The wire guard over a sprayer fan's inlet has twelve flat spokes, 4 mm thick, that run outward over the face and then bend sharply down the side, and this ring closes the guard at that bend. In a section through the fan's axis (radius, height; mm) the spokes' centre lines meet at (358, 428) and are bent at 20 radius; the ring lies against their inner side, between a face ring at (335.4, 428.3) and a side ring at (356.3, 410.5), both 3 thick. To keep fingers from the blades, ISO 13857 allows slots up to 20 on the face and up to 10 on the side; wet leaves and knocks are normal, and each year takes 150.

Without a ring here the opening round the bend would be about 24 mm, too wide for either rule. The ring can lie anywhere along the bend's inner side, so I can choose its diameter as well as the wire's thickness. I set it at the middle of the bend.

With 3 mm wire the ring's centre comes to 351.7 mm radius and 422.1 mm height. The slot toward the face is then 14.4 mm and the one toward the side 9.5 mm, so both pass. Wire of 2 mm would nestle further into the bend and leave 10.2 mm on the side, just over the limit. A circle of 705.1 mm would bring that to 9.5 mm, but wire of 2 mm has only a fifth of the stiffness against knocks.

I bend it from round S235 wire into a full circle of 703.4 mm centre diameter. Round wire touches each flat spoke along a short line across its width, which takes more current than a point but still suits resistance welding. Zinc plating after welding also reaches the crossings.

CAD program (CadQuery, mm):

```python
"""Guard ring 18, at the spokes' bend. It is drawn about its own centre: z = 0 here is height 422.1 in the guard's section."""

import math
import cadquery as cq

SPOKE_D = 4
RING_D = 3
SPOKE_START, SPOKE_KNEE, SPOKE_END, SPOKE_BEND = (30, 484), (358, 428), (365, 359.5), 20


def heading(a, b):
    """Angle of the line from a to b."""
    return math.atan2(b[1] - a[1], b[0] - a[0])


# The ring lies against the inner side of the spokes, at the middle of their bend
face, side = heading(SPOKE_START, SPOKE_KNEE), heading(SPOKE_KNEE, SPOKE_END)
inset = SPOKE_BEND / math.cos((face - side) / 2) - (SPOKE_BEND - (SPOKE_D + RING_D) / 2)
r = SPOKE_KNEE[0] + inset * math.sin((face + side) / 2)

ring = (
    cq.Workplane("XZ")
    .moveTo(r, 0)
    .circle(RING_D / 2)
    .revolve(360, (0, 0, 0), (0, 1, 0))
)

result = ring
```
